This part swivels endlessly under the front of a toy and holds its driven axle. Heights are in mm from the axle's centreline, on the swivel axis.

**Above:** a fixed nylon bearing from 11.5 to 20.2, its bore 8.2 at the bottom and 8.05 at the top, with a flat thrust face 11 across at 11.5. A 2.8 shaft turns down the middle; its pinion's hub, 5.6 across, ends at 7.5.

**Across:** a 2.8 axle with 16 mm wheels whose inner faces are 6.9 from the middle. Both wheels are fast on it, yet the turret must swing on the floor, so one wheel has to be able to lift. A gear on the axle reaches 4.9 to one side, with a radius of 5.

**Around:** a fixed skirt, 30 inside. **Below:** a separate cover, held by two 2.3 screws, carries the lower halves of the axle's bearings.

It bears about 1.3 N in use.

Acetal is the choice because the neck turns in nylon with little friction. The neck is 8 mm at its foot and tapers to 7.8 mm, following the bearing with about 0.2 mm of play. A shoulder of 11 mm under it takes the toy's weight on the thrust face.

Below is a disc of 28 mm, 1 mm clear of the skirt, and a case 12.4 mm wide at its edge, which leaves at least 0.6 mm to each wheel. The axle lies in half bearings in the case's edge. One is round, 2.9 mm; the other is half a slot, so that end of the axle can rise 0.4 mm and its wheel can slip.

A boss inside ends at 7.7 mm, 0.2 mm over the pinion's hub, and so limits how far the turret can drop. The bore for the shaft is 2.95 mm. Bosses 10.2 mm before and behind the axis take the cover's screws.

The part is injection moulded, with the bore cored from both ends.

The part in FreeCAD (millimetres):

```python
"""Turret."""

import math
import FreeCAD as App
import Part
from FreeCAD import Vector

DRAFT = 0.6  # degrees, on ribs and bosses
SLOPE = math.tan(math.radians(DRAFT))
SIDES = (1, -1)
PILOT_D = 1.8
BOSS_D = 4.8
AXLE_PINION = (2.7, 1.8)
JOURNAL_D = 2.8
PLAY, GEAR_PLAY = 0.15, 0.1  # bores that run, greased, and those that keep two gears in mesh
TURRET_D, NECK_D, SHOULDER_D = 28, 8, 11
TURRET_ROOF = 9
SHOULDER_Z = 11.5
NECK_TOP = 19.6
CASE_W, CASE_L, CASE_WALL, COVER_SCREW_Y, AXLE_FLOAT = 12.4, 15.4, 1.2, 10.2, 0.8
AXLE_PINION_Z = 3


def rectangle(x, y, w, l, z):
    """A level rectangular wire, w by l, centred on x, y."""
    corners = [(-1, -1), (1, -1), (1, 1), (-1, 1), (-1, -1)]
    return Part.makePolygon([Vector(x + i * w / 2, y + j * l / 2, z) for i, j in corners])


def block(x, y, w, l, root, tip):
    """A rib or pocket from root to tip in z, w by l at its tip and wider at its root."""
    grow = 2 * abs(tip - root) * SLOPE
    return Part.makeLoft([rectangle(x, y, w + grow, l + grow, root), rectangle(x, y, w, l, tip)], True, True)


def post(x, y, d, root, tip):
    """A round boss or well from root to tip in z, d across at its tip."""
    height = abs(tip - root)
    way = Vector(0, 0, 1 if tip > root else -1)
    return Part.makeCone(d / 2 + height * SLOPE, d / 2, height, Vector(x, y, root), way)


def pilot(mouth, floor):
    """The drafted hole that a tapping screw cuts its thread in."""
    way, r = floor - mouth, PILOT_D / 2 + 0.04
    return Part.makeCone(r, r - way.Length * SLOPE, way.Length, mouth, way)


def turned(points):
    """A profile of (radius, height) revolved about z."""
    profile = Part.makePolygon([Vector(r, 0, z) for r, z in points + points[:1]])
    return Part.Face(profile).revolve(Vector(0, 0, 0), Vector(0, 0, 1), 360)


def hub_bore(d, low, high, lead=0.2):
    """A through bore with a lead-in at both ends."""
    return turned([(0, low), (d / 2 + lead, low), (d / 2, low + lead), (d / 2, high - lead), (d / 2 + lead, high), (0, high)])


def axle_seats():
    """Half bearings of the drive axle: round on the side of the axle's gear (+x), a slot on the other so that this wheel can lift and slip."""
    seat = Part.makeCylinder((JOURNAL_D + GEAR_PLAY) / 2, CASE_W / 2 + 0.3, Vector(0, 0, 0), Vector(1, 0, 0))
    r, h = (JOURNAL_D + PLAY) / 2, AXLE_FLOAT / 2
    a, b, c, d = Vector(0, r, -h), Vector(0, r, h), Vector(0, -r, h), Vector(0, -r, -h)
    slot = Part.Wire([
        Part.LineSegment(a, b).toShape(),
        Part.Arc(b, Vector(0, 0, h + r), c).toShape(),
        Part.LineSegment(c, d).toShape(),
        Part.Arc(d, Vector(0, 0, -h - r), a).toShape(),
    ])
    return [seat, Part.Face(slot).extrude(Vector(-CASE_W / 2 - 0.3, 0, 0))]


roof_top, thrust = TURRET_ROOF + 1.4, AXLE_PINION_Z + sum(AXLE_PINION) + 0.2

turret = block(0, 0, CASE_W, CASE_L, TURRET_ROOF, 0)
turret = turret.cut(block(0, 0, CASE_W - 2 * CASE_WALL - 0.2, CASE_L - 2 * CASE_WALL - 0.2, 0, TURRET_ROOF))
for seat in axle_seats():
    turret = turret.cut(seat)

solids = [
    turned([(0, TURRET_ROOF), (TURRET_D / 2, TURRET_ROOF), (TURRET_D / 2 - 0.1, roof_top), (SHOULDER_D / 2 + 0.1, roof_top), (SHOULDER_D / 2, SHOULDER_Z), (NECK_D / 2, SHOULDER_Z),
            (NECK_D / 2 - 0.09, NECK_TOP - 0.4), (NECK_D / 2 - 0.4, NECK_TOP), (0, NECK_TOP)]),
    post(0, 0, JOURNAL_D + 2.6, TURRET_ROOF, thrust),
]
holes = []
for s in SIDES:
    solids.append(post(0, s * COVER_SCREW_Y, BOSS_D, TURRET_ROOF, 0))
    solids.append(block(0, s * (CASE_L / 2 + 0.3), 2.4, 1.6, TURRET_ROOF, 0))
    holes.append(pilot(Vector(0, s * COVER_SCREW_Y, 0), Vector(0, s * COVER_SCREW_Y, TURRET_ROOF - 1)))
holes.append(hub_bore(JOURNAL_D + PLAY, thrust, NECK_TOP))

for solid in solids:
    turret = turret.fuse(solid).removeSplitter()
for hole in holes:
    turret = turret.cut(hole)

result = turret
Part.show(result)
```
